Through the hollow forearm axis of a welding robot run a torch conduit of up to 28 mm and two electrical leads of 6.5 mm, which must not chafe each other. This part keeps them apart and gives the leads a core to wind on, since beyond the axis they take its ±167° as a loose two-turn spiral. Distances run forward from the front face of a fixed cover plate, 2 mm thick. A loose steel sleeve, 48 mm inside and 50 outside, reaches from 0 to 118 mm and has to be held endwise against that plate. The plate has a 39.6 mm hole, 4 mm off the axis, and passes two 2.9 mm tapping screws at 20.5 mm radius, 123° to either side of the way that the hole is offset. Opposite the offset, an opening 16 mm high that reaches 25 mm off the axis lets the leads through. The turning drum for the spiral lies from 120 to 144 mm, and its wall comes within 52 mm of the axis. Eight screw heads that turn with it reach forward to 124 mm, between 31 and 41 mm off the axis. Loads are the drag of conduit and leads; 400 are needed a year.

One piece has to be tube, spacer and bobbin, which suits moulding; PA6 is tough and lets cables slide.

The conduit's tube lies 4 mm off the axis. Its bore is 36 mm near both mouths and narrows to 34.5 in the middle, because two slides form it with 0.6° of draft. With a wall of 1.5 mm at the ends it leaves 8.5 mm on one side of the sleeve, enough for the 6.5 mm leads one above the other. Three ribs centre it in the sleeve with 0.4 mm of play.

In front, two flanges 76 mm across leave a groove 15 mm wide for both leads side by side. A window in the rear flange lets them in.

Two lugs bear on the sleeve's front end, and two screws pull the guide's bosses home against the plate. The lugs can't clamp the sleeve straight against the plate for long: in room air PA6 grows by about 0.6%, here 0.7 mm, so even bosses that start 0.3 mm short of the plate, for the screws to draw in, leave the sleeve about 0.4 mm loose. The lugs therefore stand 119.2 mm from the plate, 1.2 mm more than the sleeve's length, and the plate's designer is asked for a ring of sponge rubber, 48 mm inside, 52 outside and 3 thick, glued to the plate's front where the sleeve ends, as it can't go in with the sleeve through the 50 mm bush ahead. Squeezed to 1.2 mm at first and 1.9 mm after the growth, it keeps the sleeve pressed against the lugs. The rear rib starts 3 mm from the plate, so that it stays inside the sleeve. The tube's mouths are rounded for the conduit.

The part in CadQuery (millimetres):

```python
"""Lead guide of J4, the forearm's axis. x runs forward along the axis; the cover plate's front face lies at x = 127."""

import math
import cadquery as cq

DRAFT = 1.2
SLOPE = math.tan(math.radians(DRAFT))


def polar(r, angle):
    return r * math.cos(math.radians(angle)), r * math.sin(math.radians(angle))


COLLAR_X = (124, 228)
COLLAR_BACK = COLLAR_X[0] + 3
J4_SEAT = 192
ROOT_T = 12
J4_OUT = J4_SEAT + 41
COIL_END = 271
SLEEVE_BUSH = (50, 55, 10)                                        # the J4 sleeve's front end runs in it
SPONGE = (3, 1.2)                                                 # the ring between cover and sleeve: as cut, and squeezed
SLEEVE, SLEEVE_X = (SLEEVE_BUSH[0], 1), (COLLAR_BACK + SPONGE[1], J4_OUT + ROOT_T + SPONGE[1])   # outside and wall; its ends
GUIDE_D, GUIDE_BORE, GUIDE_OFF, GUIDE_WALL = SLEEVE[0] - 2 * SLEEVE[1] - 0.4, 36, 4, 1.5   # the tube lies this far off the axis
GUIDE_BACK = COLLAR_BACK                                    # its screws pull the bosses home on the cover
GUIDE_RIBS, GUIDE_BOSS, MOULD_DRAFT = (GUIDE_BACK + 4, 184, 236), (6.4, 12), 0.6   # the ribs that carry it in the sleeve; its screws' bosses
BOBBIN_X, BOBBIN_D, BOBBIN_T = (252, COIL_END), 76, 2
GUIDE_X = (COLLAR_BACK - 2.5, COIL_END)                           # the tube's ends: the rear one stands in the cover
LEAD_APART = 6.8
GUIDE_HOLES, HOLE_D, HOLE_DEPTH = [polar(41 / 2, angle) for angle in (123, 237)], 2.4, 10    # for tapping screws 2.9


def guide_cores():
    """The tube's bore narrows from both rounded mouths to the middle."""
    r, half = GUIDE_BORE / 2, (GUIDE_X[1] - GUIDE_X[0]) / 2
    profile = [(0, 0), (0, r + 0.8), (1.5, r), (half, r - half * math.tan(math.radians(MOULD_DRAFT))), (half, 0)]
    return (
        cq.Workplane("XY", origin=(GUIDE_X[0], GUIDE_OFF, 0))
        .polyline(profile).close()
        .revolve(360, (0, 0, 0), (1, 0, 0))
        .edges(cq.selectors.RadiusNthSelector(1)).fillet(3)
        .mirror("YZ", (GUIDE_X[0] + half, 0, 0), union=True)
    )


def lead_window():
    """Where the leads come through the bobbin's rear flange."""
    side, low, top = GUIDE_OFF - GUIDE_BORE / 2 - GUIDE_WALL, -LEAD_APART - 0.4, BOBBIN_D / 2 + 1
    return (
        cq.Workplane("YZ", origin=(BOBBIN_X[0] - 1, 0, 0))
        .polyline([(-top, low), (side - 0.6, low), (side - 0.3, 0), (-GUIDE_OFF, 0), (1 - GUIDE_OFF, top), (-top, top)])
        .close()
        .extrude(2 * BOBBIN_T)
    )


(rear, front), shank, disc, outside = BOBBIN_X, GUIDE_D / 2, BOBBIN_D / 2, GUIDE_BORE / 2 + GUIDE_WALL
(boss, boss_l), lug_back = GUIDE_BOSS, SLEEVE_X[1] - shank * math.tan(math.radians(MOULD_DRAFT))

# ribs and bobbin flanges
plates = (
    cq.Workplane("XY")
    .pushPoints([(x, GUIDE_OFF + 2) for x in GUIDE_RIBS])
    .rect(BOBBIN_T, 2 * (outside + 2.4))
    .pushPoints([(rear + BOBBIN_T / 2, 0), (front - BOBBIN_T / 2, 0)])
    .rect(BOBBIN_T, BOBBIN_D + 2)
    .extrude(disc + 1, taper=MOULD_DRAFT)
    .mirror("XY", union=True)
)

# screw bosses, their front faces drafted both ways from the middle
(y, z), foot = GUIDE_HOLES[0], boss / 2 + 0.5
boss_front = GUIDE_BACK + boss_l + 0.5
bosses = (
    cq.Workplane("YZ", origin=(GUIDE_BACK, 0, 0))
    .polyline([(y + boss / 2, z), (y - boss / 2, z), (y - foot, 0), (y - boss / 2, -z), (y + boss / 2, -z)])
    .close()
    .extrude(boss_l + 1)
    .pushPoints([(y, z), (y, -z)])
    .circle(boss / 2)
    .extrude(boss_l + 1)
)
drafted = (
    cq.Workplane("XZ")
    .polyline([
        (GUIDE_BACK - 1, -disc),
        (boss_front - disc * SLOPE, -disc),
        (boss_front, 0),
        (boss_front - disc * SLOPE, disc),
        (GUIDE_BACK - 1, disc),
    ])
    .close()
    .extrude(disc, both=True)
)
bosses = bosses.intersect(drafted)

envelope = (
    cq.Workplane("XY")
    .polyline([(GUIDE_BACK, 0), (GUIDE_BACK, shank), (SLEEVE_X[1], shank), (SLEEVE_X[1], disc), (front, disc), (front, 0)])
    .close()
    .revolve(360, (0, 0, 0), (1, 0, 0))
)

# two lugs bear on the sleeve's end
lugs = (
    cq.Workplane("XY")
    .center((lug_back + rear + 1) / 2, 0)
    .rect(rear + 1 - lug_back, BOBBIN_T)
    .extrude(SLEEVE[0] / 2 + 1, taper=MOULD_DRAFT)
    .mirror("XY", union=True)
)

tube = cq.Workplane("YZ", origin=(GUIDE_X[0], GUIDE_OFF, 0)).circle(outside).extrude(GUIDE_X[1] - GUIDE_X[0])
screw_holes = (
    cq.Workplane("YZ", origin=(GUIDE_BACK, 0, 0))
    .pushPoints(GUIDE_HOLES)
    .circle(HOLE_D / 2)
    .extrude(HOLE_DEPTH)
)

result = (
    plates.union(bosses)
    .intersect(envelope)
    .cut(lead_window())
    .union(lugs)
    .union(tube)
    .cut(guide_cores())
    .cut(screw_holes)
)
```
